- An enclosure for the air valves that work a clamp; it travels with the clamp on a square post.
- Datum: the lower of two M5 threads in the post's 70 mm wide face; the other is 165 mm above.
- Room on the post: 64 mm below the datum and 276 mm above.
- Contents: valves on a plate 168 mm wide and 190 mm high, from 12 mm below the datum to 178 above. The plate is 4.8 mm thick and stands 8 mm off the back wall. The valves' first row of ports lies 15 mm in front of the plate, and the tallest valve reaches 90 mm from the box's back.
- A hinged door, 16 mm deep, closes the front.
- From below come one 25 mm conduit (M32 gland), two 20 mm conduits (M25 glands) and tubes through six 12 mm grommets near the back.
- Dust and knocks; no pressure inside.
- One per machine, 60 a year.

At 60 a year a folded box needs no tooling, and sheet takes the knocks of a moving clamp. It is one blank of 1.5 mm DC01, cut by laser with all its holes and folded up on four sides at a radius of one thickness. Folding alone leaves each corner open, with a slit of 0.3 mm and a 3 mm notch at its foot, and dust would fall in through the upper two. So all four corners are TIG-welded shut, notches included, and the welds are ground flush with the walls. Powder coating follows once the hinges and the latch's keeper are welded on.

The tray is 180 × 230 mm and 104 mm deep. With the 16 mm door that makes 120 mm, which leaves room for tubes and the latch in front of the 90 mm valves.

Every entry is in the bottom wall, where dust doesn't settle into it. Six 12 mm holes lie in a row 29 mm from the back, in line with the valves' ports. The gland holes, one of 32.4 mm and two of 25.4 mm, lie in a second row at 70 mm, so that their nuts clear the grommets. Two 5.5 mm holes in the back wall take the screws into the post.

The part in build123d (millimetres):

```python
"""Valve box. The origin is the middle of the back wall's outer face, 80 mm above the datum (the post's lower M5 thread); y is up, and z points away from the post."""

from build123d import *

T1 = 1.52
T5 = 4.76
CLEAR = {4: 4.5, 5: 5.5, 6: 6.6, 8: 9, 10: 11, 12: 13.5, 16: 18}
VALVE_BOX = (180, 230, 120)
DOOR_D = 16
WELD = T1 + 0.2  # the corner welds' thickness: the sheet's, and the gap that folding leaves
STANDOFF = 8
VALVE_BOX_SCREWS = [(0, -80), (0, 85)]
PANEL_Z = T1 + STANDOFF + T5
PORT_H = 15
VALVE_BOX_OUTLETS = (-63, -45, -27, -9, 9, 27)
GLAND_X, SMALL_GLANDS_X, GLAND_Z, GLAND_HOLE, SMALL_GLAND_HOLE = -35, (64, 26), 70, 32.4, 25.4  # M32 and M25 conduit glands
CUT = Mode.SUBTRACT


def block(x0, x1, y0, y1, z0, z1, mode=Mode.ADD):
    with Locations((x0, y0, z0)):
        Box(x1 - x0, y1 - y0, z1 - z0, align=(Align.MIN,) * 3, mode=mode)


def side(y):
    """For a plate that stands in the XZ plane and is thick toward -y."""
    return Location((0, y, 0), (90, 0, 0))


def tray(w, h, depth, t, walls=(0, 90, 180, 270)):
    """Sheet on z = 0 with walls folded up at a radius of one thickness; walls: the ways that they face."""
    edge = 2 * t if len(walls) == 4 else 0
    with BuildPart() as sheet:
        block(edge - w / 2, w / 2 - edge, 2 * t - h / 2, h / 2 - 2 * t, 0, t)
        for turn in walls:
            out, run = (w / 2, h / 2) if turn % 180 == 0 else (h / 2, w / 2)
            with BuildSketch(Plane(Rot(0, 0, turn) * Pos(out - 2 * t, 0, 2 * t) * side(0))):
                Circle(2 * t)
                Circle(t, mode=CUT)
                Rectangle(2 * t, 2 * t, align=(Align.MIN, Align.MAX), mode=Mode.INTERSECT)
            extrude(amount=run - edge, both=True)
            with Locations(Rot(0, 0, turn)):
                run -= (t + 0.2) * bool(edge)
                block(out - t, out, -run, run, 2 * t, depth)
    return sheet.part


def in_wall(y, *spots):
    """Places on the top or bottom wall of a tray, from (x, z)."""
    return [Location((x, y, z), (-90 if y > 0 else 90, 0, 0)) for x, z in spots]


w, h, depth = VALVE_BOX
shell = tray(w, h, depth - DOOR_D, T1)
with BuildPart() as box:
    add(shell)
    with GridLocations(w - WELD, h - WELD, 2, 2):
        block(-WELD / 2, WELD / 2, -WELD / 2, WELD / 2, 2 * T1, depth - DOOR_D)  # the corners are welded shut, against dust
    with GridLocations(w - 4 * T1 + WELD, h - 4 * T1 + WELD, 2, 2):
        block(-WELD / 2, WELD / 2, -WELD / 2, WELD / 2, 2 * T1 - WELD, 2 * T1)  # and so are the notches at their feet
    with Locations(*VALVE_BOX_SCREWS):
        Hole(CLEAR[5] / 2)
    with Locations(*in_wall(-h / 2, *[(x, PANEL_Z + PORT_H) for x in VALVE_BOX_OUTLETS])):
        Hole(12 / 2, 2 * T1)
    with Locations(*in_wall(-h / 2, (GLAND_X, GLAND_Z))):
        Hole(GLAND_HOLE / 2, 2 * T1)
    with Locations(*in_wall(-h / 2, *[(x, GLAND_Z) for x in SMALL_GLANDS_X])):
        Hole(SMALL_GLAND_HOLE / 2, 2 * T1)

result = box.part
```
